Please design the left-hand support of a control panel. It carries the front plate from a shelf and forms one side of a module bay. Measure in mm back from the plate's rear face, up from the shelf, and outboard from the bay's side face.

- Plate: M4 threads 8.25 outboard, 16.5 and 57.5 up. Worst load is 23 N forward, nearly all at the upper screw. The joint must conduct.
- Shelf: M5 screw with a 15 washer, 88 back and 34 outboard. Allow 3 of adjustment front to back.
- Earth lead: M4 clinch nut from below, 55 back and 34 outboard; hole 5.4, shank 0.9. The shelf is open there.
- Module: M3 screws 20 and 80 back, at 17, 30.5, 43.5 or 57 up, ±3.
- A socket beside it: within 40 of the plate, stay inside 16 outboard.

It lives in cleanroom air and is handled with gloves. We build 200 a year.

One piece of 1.5 mm S235 sheet, laser-cut and bent twice, reaches all three faces: a web along the bay, a flange to the plate and a foot on the shelf. The sheet is thicker than the nut's 0.9 mm shank.

The flange is 13 mm wide, inside the 16 mm limit. Its 4.5 mm holes sit two thicknesses clear of the bend.

The foot starts 46 mm back, behind the socket, and reaches 42 mm ahead of the shelf screw to resist forward tipping, which pulls 23 × 57.5/42 = 31 N on that screw. Its 6 × 13 mm slot gives 4 mm of travel each way before coating, but leaves only 1.5 mm of sheet behind it, so the foot needs a load test.

Eight upright slots, 4 × 10 mm, cover the module's heights. The web steps up 8 mm ahead of the foot to free the end of that bend. Free corners are clipped 2 mm for gloves. Powder coat follows, with the plate joint and the nut's thread masked.

The part in FreeCAD (millimetres):

```python
"""Near bracket. The web lies on z = 0; the flange's face is x = 0 and the foot's underside y = 0."""

import math

import FreeCAD as App
import Part
from FreeCAD import Vector

SHEET, BEND_R, CORNER = 1.5, 1.5, 2
WEB_L, WEB_H, STEP = 96, 66, 8
FOOT_L, FOOT_W, FLANGE_W = 50, 45, 13  # washers, flange and plate meet on bare metal, which earths the plate
MIDDLE = (STEP + WEB_H) / 2  # of flange and faceplate, above the foot's underside
SLOT_W, SLOT_L, SLOT_COLUMNS, SLOT_ROWS = 4, 10, (-20, -80), (-20, -6.5, 6.5, 20)  # for the module's M3 side screws 60 apart; hexagon heads, as only a spanner fits beside the socket
FOOT_LINE, FOOT_SLOT_X, FOOT_SLOT_L, FOOT_SLOT_W = 34, -88, 13, 6  # an M5 screw on a 15 washer holds the foot on the shelf, which is cut away for the nut
NUT_X = -55
NUT_HOLE = 5.4
SCREW_PITCH, SCREW_HOLE = 41, 4.5
SCREW_LINE = SHEET + BEND_R + 2 * SHEET + SCREW_HOLE / 2  # the holes lie two thicknesses clear of the bend
WEB_SLOTS = [(x, MIDDLE + row) for x in SLOT_COLUMNS for row in SLOT_ROWS]
FLANGE_ROWS = [MIDDLE + s * SCREW_PITCH / 2 for s in (-1, 1)]

X, Y, Z = Vector(1, 0, 0), Vector(0, 1, 0), Vector(0, 0, 1)


def bent_sheet(width, height, length):
    """Sheet along +y, bent up to +z at y = 0, and length long in x."""
    r = BEND_R + SHEET  # outside of the bend, and its centre in y and z
    outer = r - r * math.sqrt(0.5)
    inner = r - BEND_R * math.sqrt(0.5)
    profile = Part.Wire([
        Part.makePolygon([Vector(0, r, 0), Vector(0, width, 0), Vector(0, width, SHEET), Vector(0, r, SHEET)]),
        Part.Arc(Vector(0, r, SHEET), Vector(0, inner, inner), Vector(0, SHEET, r)).toShape(),
        Part.makePolygon([Vector(0, SHEET, r), Vector(0, SHEET, height), Vector(0, 0, height), Vector(0, 0, r)]),
        Part.Arc(Vector(0, 0, r), Vector(0, outer, outer), Vector(0, r, 0)).toShape(),
    ])
    return Part.Face(profile).extrude(X * length)


def slot(length, width):
    """Cutter for a slot along x, centred on the origin, from z = 0 up through the sheet."""
    r = width / 2
    c = length / 2 - r
    outline = Part.Wire([
        Part.LineSegment(Vector(-c, -r, 0), Vector(c, -r, 0)).toShape(),
        Part.Arc(Vector(c, -r, 0), Vector(c + r, 0, 0), Vector(c, r, 0)).toShape(),
        Part.LineSegment(Vector(c, r, 0), Vector(-c, r, 0)).toShape(),
        Part.Arc(Vector(-c, r, 0), Vector(-c - r, 0, 0), Vector(-c, -r, 0)).toShape(),
    ])
    return Part.Face(outline).extrude(Z * SHEET)


# rear of the web, and the foot
rear = bent_sheet(WEB_H, FOOT_W, FOOT_L).translated(Vector(-WEB_L, 0, 0))
# front of the web, and the flange
front = bent_sheet(WEB_L - FOOT_L, FLANGE_W, WEB_H - STEP).rotated(Vector(), Z, 90).translated(Vector(0, STEP, 0))
bracket = rear.fuse(front).removeSplitter()

# middles of the edges across the sheet at the free corners of foot, flange and web
corners = [
    Vector(-WEB_L, SHEET / 2, FOOT_W),
    Vector(FOOT_L - WEB_L, SHEET / 2, FOOT_W),
    Vector(-SHEET / 2, STEP, FLANGE_W),
    Vector(-SHEET / 2, WEB_H, FLANGE_W),
    Vector(-WEB_L, WEB_H, SHEET / 2),
]
edges = [e for e in bracket.Edges if any(e.CenterOfMass.distanceToPoint(c) < 0.01 for c in corners)]
bracket = bracket.makeChamfer(CORNER, edges)

web_slot = slot(SLOT_L, SLOT_W).rotated(Vector(), Z, 90)
cutters = [web_slot.translated(Vector(x, y, 0)) for x, y in WEB_SLOTS]
cutters.append(slot(FOOT_SLOT_L, FOOT_SLOT_W).rotated(Vector(), X, -90).translated(Vector(FOOT_SLOT_X, 0, FOOT_LINE)))
cutters.append(Part.makeCylinder(NUT_HOLE / 2, SHEET, Vector(NUT_X, 0, FOOT_LINE), Y))
cutters += [Part.makeCylinder(SCREW_HOLE / 2, SHEET, Vector(-SHEET, y, SCREW_LINE), X) for y in FLANGE_ROWS]

result = bracket.cut(cutters)
Part.show(result)
```
